A mower's rear wheel hub turns on two ball bearings 6205 on a fixed 25 mm stub axle. Something must keep their inner rings apart when the axle nut is tightened.

- The outer rings sit against hub shoulders that are 33 mm apart. The inner rings must be held at the same distance.
- The inner rings' flat faces reach from about 27 mm, where the rounded corners of their bores end, to about 33 mm diameter. Nothing may touch the seals outside that.
- The hub's bore between the bearings is 45 mm and turns.
- The M20 axle nut clamps the stack with up to 30 kN.
- It slides on by hand at assembly. Damp can creep in over the years.
- Quantity: 600 a year.

The length decides whether the bearings run freely. If it is shorter than the shoulder distance, the nut loads the balls against each other. So the spacer is turned, with both ends faced to 33 mm, +0.05/0, and never comes out under 33 mm.

The bore is 25.4 mm, which slides over the 25 mm stub with 0.2 mm a side. The outside is 31.75 mm, inside the rings' 33 mm faces and well clear of the turning hub.

That leaves a wall of 3.2 mm. With the 0.3 mm chamfers on the outer edges, the end face meets the rings from 27 mm to 31.15 mm, on π/4 × (31.15² − 27²) = 190 mm². At 30 kN the pressure is 158 MPa, two thirds of what S235 bears, so a harder steel would gain nothing. Zinc keeps rust off.

The model, in build123d:

```python
"""Hub spacer."""

from build123d import *

def chamfered(outline):
    """A turned outline (diameter, z[, chamfer]) as points (radius, z)."""
    corners, out = [Vector(p[0] / 2, p[1]) for p in outline], []
    for k, p in enumerate(outline):
        near = (corners[k - 1], corners[(k + 1) % len(corners)]) if len(p) > 2 else ()
        out += [corners[k] + (q - corners[k]).normalized() * p[2] for q in near] or [corners[k]]
    return [(p.X, p.Y) for p in out]


SPACER_LONG = 33
HUB_SPACER = [(25.4, 0), (31.75, 0, 0.3), (31.75, SPACER_LONG, 0.3), (25.4, SPACER_LONG)]
outline = HUB_SPACER

with BuildPart() as body:
    with BuildSketch(Plane.XZ):
        Polygon(*chamfered(outline), align=None)
    revolve(axis=Axis.Z)

result = body.part
```
